Spray tank for a drone: 50 L with some air above, emptied to the last drop. Datum: centre line, z from the ground, nose at −y, mm.

- Rails at z = 368 carry it: 20 mm tubes at x = ±251, 16 mm tubes at y = ±251.
- Four hold-down straps: M5 at (±126, ±241), z = 352.
- Batteries with holders: beyond x = ±154, |y| < 113, above z = 466.
- Hoses cross above z = 535; only the filler may rise higher.
- Filler neck: 90 mm opening at y = −272, z = 568. Outlet neck: 48 mm opening at the centre, z = 151.
- Pumps: four M5 each, 36 × 104 apart, around (±182, 0, 288), on faces at 45°.
- Level sensor: two M5, 78 apart, at the rear, z = 215. Two spare M5 pairs in front.
- Crop chemicals, sun, sloshing at 1.9 g.
- 150 a year; no costly tool.

HDPE stands the chemicals and can be welded; it must be a UV-stabilised grade, as plain HDPE turns brittle in the sun. Rotational moulding makes the whole hollow shape in one piece with a cheap mould; a blow mould would never pay at 150 a year. It asks for an even wall, here 4 mm, and round corners everywhere. The crease round the funnel at z = 182 is slight, but left sharp it would miss that, so it has a radius of 8 mm outside and 4 mm inside. The neck's front runs straight from the tank's front wall to the top: bends in it, at z = 524 and 558 say, would leave sharp creases that fade out in the neck's flat sides, where a rounding can't end cleanly.

The lower part is a funnel with 45° walls, flatter just above the bottom, that ends in an 84 mm sump, so the liquid runs to the outlet at any normal tilt. The same slope gives the pumps their seats. Above the waist the wall steps out 10 mm at 45°, and this ledge lies on all four rails, so no screw carries the liquid's weight.

A recess in each side, from x = 150 and z = 462, leaves 4 mm behind and below the battery holders. A neck rises in front for the filler. Grooves in front, rear and top stiffen the walls against sloshing.

The openings and eighteen 11 mm holes, for welded-in blind M5 bosses, are cut after moulding.

The model, in FreeCAD:

```python
"""Tank."""

import math
import FreeCAD as App
import Part
from FreeCAD import Vector

PX = Vector(1, 0, 0)
PY = Vector(0, 1, 0)
PZ = Vector(0, 0, 1)
NZ = Vector(0, 0, -1)
BOTH = (-1, 1)


def sin(degrees):
    return math.sin(math.radians(degrees))


def cos(degrees):
    return math.cos(math.radians(degrees))


def corners(x, y):
    return [(i * x, j * y) for i in BOTH for j in BOTH]


def seat_at(at, x_dir, z_dir):
    """A place with its x and z directions."""
    return App.Placement(Vector(*at), App.Rotation(x_dir, z_dir.cross(x_dir), z_dir, "ZXY"))


def shift(x, y):
    return App.Placement(Vector(x, y, 0), App.Rotation())


TRACK = 800
LOOP_LEAN = 23
SLEEVE_D = 34
SKID_Z = SLEEVE_D / 2
RAIL_Z = 368
RAIL_D = 20
RAIL_V = (RAIL_Z - SKID_Z) / cos(LOOP_LEAN)
RAIL_X = TRACK / 2 - RAIL_V * sin(LOOP_LEAN)
TANK_T, WAIST, WAIST_R = 4, (238, 241), 70
LEDGE_Z, LEDGE = RAIL_Z + RAIL_D / 2 * math.sqrt(2) - (RAIL_X - WAIST[0]), 10  # a slope of 45 degrees lies on the rails
FUNNEL_Z, TANK_Z = (182, 344), 524
FUNNEL_RUN = FUNNEL_Z[1] - FUNNEL_Z[0]
TANK_ROWS = [(156, 33, 35, 31), (FUNNEL_Z[0], WAIST[0] - FUNNEL_RUN, WAIST[1] - FUNNEL_RUN, 55), (FUNNEL_Z[1], *WAIST, WAIST_R), (LEDGE_Z, *WAIST, WAIST_R),
             *((z, WAIST[0] + LEDGE, WAIST[1] + LEDGE, WAIST_R + 4) for z in (LEDGE_Z + LEDGE, 394)), (484, 232, 218, 64), (512, 218, 202, 60), (TANK_Z, 198, 182, 48)]  # z, half width, half length, corner
TANK_CREASES, TANK_BLEND = (8, 10, -8, 12, 40, 40, 20, 20), 8  # radii from the funnel's lower crease up; a negative one is hollow
NECK_W, NECK_BACK = 136, -150
NECK_ROWS = [(372, -238, 20), (568, -342, 50)]  # z, front, corner; straight between them, so that no crease is left
FILLER_Y = -272
FILLER_BORE = 84
SUMP_D = 84
SUMP_Z = 151
OUTLET_BORE = 42
FITTING_SPIGOT = 3
RECESS_X, RECESS_W, RECESS_Z, RECESS_R = 150, 238, 462, 10
FLUTE_X, FLUTE_R, FLUTE_ENDS = 116, 20, ((264, 414), (211, 540))
SWAGE_X, SWAGE_R, SWAGE_ENDS = 50, 20, ((-110, 538), (140, 538))  # they stiffen the top
GROOVE_R, GROOVE_ENDS = 26, ((-186, 265), (-121, 196))
TANK_GROOVES = [*((*((i * FLUTE_X, j * y, z) for y, z in FLUTE_ENDS), FLUTE_R) for i in BOTH for j in BOTH), (*((0, y, z) for y, z in GROOVE_ENDS), GROOVE_R),
                *((*((i * SWAGE_X, y, z) for y, z in SWAGE_ENDS), SWAGE_R) for i in BOTH)]
INSERT_D = 11
STRAP_X = 126
STRAP_DROP = 16
SENSOR_X, SPARE_Z, PUMP_Z = 39, 314, 292
SENSOR_Z = 215  # the level sensor lies low on the funnel's back, where it reports an empty tank
BRACKET_X, BRACKET_SCREWS = 6, corners(18, 52)
HALVES = [App.Placement(Vector(), App.Rotation(PZ, angle)) for angle in (0, 180)]  # as it stands, and turned half round: +x to -x, rear to front
PUMP_SEATS = [half * seat_at((WAIST[0] - FUNNEL_Z[1] + PUMP_Z, 0, PUMP_Z), Vector(-1, 0, -1), Vector(1, 0, -1)) for half in HALVES]
STRAP_SEATS = [half * seat_at((j * STRAP_X, WAIST[1], RAIL_Z - STRAP_DROP), PZ, PY) for half in HALVES for j in BOTH]
SENSOR_SEATS = [half * seat_at((0, WAIST[1] - FUNNEL_Z[1] + z, z), PX, Vector(0, 1, -1)) for half, z in zip(HALVES, (SENSOR_Z, SPARE_Z))]  # the one in front is spare
SPARE_SEATS = [HALVES[1] * seat_at((j * SENSOR_X, WAIST[1], RAIL_Z - STRAP_DROP), PZ, PY) for j in BOTH]  # under the front rail, for a radar's bracket
INSERTS = [*STRAP_SEATS, *(seat * shift(BRACKET_X + x, y) for seat in PUMP_SEATS for x, y in BRACKET_SCREWS), *(seat * shift(j * SENSOR_X, 0) for seat in SENSOR_SEATS for j in BOTH), *SPARE_SEATS]


def bore_at(place, d, depth):
    """A hole that runs down a place's z."""
    return Part.makeCylinder(d / 2, depth, place.Base, place.Rotation.multVec(NZ))


TANK_OPENINGS = [Part.makeCylinder(FILLER_BORE / 2 + FITTING_SPIGOT, TANK_T + 1, Vector(0, FILLER_Y, NECK_ROWS[-1][0]), NZ),
                 Part.makeCylinder(OUTLET_BORE / 2 + FITTING_SPIGOT, TANK_T + 1, Vector(0, 0, SUMP_Z), PZ)]
TANK_HOLES = [bore_at(seat, INSERT_D, TANK_T + 2) for seat in INSERTS]


def outline(points):
    """A wire through square corners (point, radius)."""
    bends = []
    for i, (p, r) in enumerate(points):
        back = (points[i - 1][0] - p).normalize()
        ahead = (points[(i + 1) % len(points)][0] - p).normalize()
        bends.append((p + back * r, p + (back + ahead) * (r * (1 - math.sqrt(0.5))), p + ahead * r, r))
    edges = []
    for i, (start, middle, end, r) in enumerate(bends):
        edges.append(Part.LineSegment(bends[i - 1][2], start).toShape())
        if r:
            edges.append(Part.Arc(start, middle, end).toShape())
    return Part.Wire(edges)


def rounded(w, h, r, centre):
    return outline([(centre + Vector(x, y, 0), r) for x, y in ((-w / 2, -h / 2), (w / 2, -h / 2), (w / 2, h / 2), (-w / 2, h / 2))])


def turned(section, base, along):
    """A solid of revolution from corners (reach, height, radius)."""
    wire = outline([(base + PX * x + along * h, r) for x, h, r in section])
    return Part.makeSolid(Part.Face(wire).revolve(base, along, 360))


def level_edges(shape, z):
    return [edge for edge in shape.Edges if all(abs(v.Z - z) < 0.01 for v in edge.Vertexes)]


def blend(shape, tool, r):
    """Rounds the edges along which the tool's faces meet the rest of the shape."""
    skin, seams = tool.Shells[0], Part.makeCompound(tool.Edges)
    box = tool.BoundBox
    box.enlarge(1)
    edges = []
    for edge in shape.Edges:
        if edge.Degenerated:
            continue
        middle = edge.valueAt((edge.FirstParameter + edge.LastParameter) / 2)
        if box.isInside(middle):
            point = Part.Vertex(middle)
            if point.distToShape(skin)[0] < 0.01 and point.distToShape(seams)[0] > 0.01:
                edges.append(edge)
    return shape.makeFillet(r, edges)


def inset(profile, wall):
    """The points (z, reach) of a wall's inner face."""
    slopes = [Vector(b[0] - a[0], b[1] - a[1], 0).normalize() for a, b in zip(profile, profile[1:])]
    slopes = [Vector(0, 1, 0), *slopes, Vector(0, -1, 0)]
    normals = [Vector(way.y, -way.x, 0) for way in slopes]
    points = [Vector(*p, 0) + (m + n) * (wall / (1 + m.dot(n))) for p, m, n in zip(profile, normals, normals[1:])]
    return [(p.x, p.y) for p in points]


def reach_at(profile, z):
    (z0, a), (z1, b) = next(((p, q) for p, q in zip(profile, profile[1:]) if z <= q[0]), profile[-2:])
    return a + (b - a) * (z - z0) / (z1 - z0)


def tank_body(wall):
    """Lofted through its rows, with each crease rounded."""
    sides, ends = (inset([(row[0], row[k]) for row in TANK_ROWS], wall) for k in (1, 2))
    body = Part.makeLoft([rounded(2 * x, 2 * reach_at(ends, z), min(row[3] - wall, x - 1), Vector(0, 0, z)) for (z, x), row in zip(sides, TANK_ROWS)], True, True)
    for (z, _), r in zip(sides[1:], TANK_CREASES):
        body = body.makeFillet(abs(r - wall), level_edges(body, z))
    return body


def tank_neck(wall):
    fronts = inset([(z, -y) for z, y, _ in NECK_ROWS], wall)
    neck = Part.makeLoft([rounded(NECK_W - 2 * wall, front + NECK_BACK - wall, row[2] - wall, Vector(0, (NECK_BACK - wall - front) / 2, z)) for (z, front), row in zip(fronts, NECK_ROWS)], True, True)
    return neck.makeFillet(TANK_BLEND - wall, level_edges(neck, fronts[-1][0]))


def tank_form(wall=0):
    """The tank's solid form, or the room inside its wall."""
    round_over, sump_r = TANK_BLEND - wall, SUMP_D / 2 - wall
    neck = tank_neck(wall)
    form = blend(tank_body(wall).fuse(neck), neck, TANK_BLEND + wall)
    sump = turned([(0, SUMP_Z + wall, 0), (sump_r, SUMP_Z + wall, round_over - 1), (sump_r, FUNNEL_Z[0] - 6, 0), (0, FUNNEL_Z[0] - 6, 0)], Vector(), PZ)
    form = blend(form.fuse(sump), sump, TANK_BLEND / 2 + wall)
    recess = Part.makeBox(WAIST[0], RECESS_W + 2 * wall, WAIST[0], Vector(RECESS_X - wall, -RECESS_W / 2 - wall, RECESS_Z - wall))
    recess = recess.makeFillet(RECESS_R + wall, recess.Edges)
    for half in HALVES:
        tool = recess.transformed(half.toMatrix())
        form = blend(form.cut(tool), tool, round_over)
    for a, b, r in TANK_GROOVES:
        a, b, r = Vector(*a), Vector(*b), r + wall
        length, along = (b - a).Length, (b - a).normalize()
        groove = turned([(0, -r, 0), (r, -r, r - 2), (r, length + r, r - 2), (0, length + r, 0)], a, along)
        form = blend(form.cut(groove), groove, round_over)
    return form


def make_tank():
    tank = tank_form().cut(tank_form(TANK_T))
    for hole in TANK_OPENINGS + TANK_HOLES:
        tank = tank.cut(hole)
    return tank


result = make_tank()
Part.show(result)
```
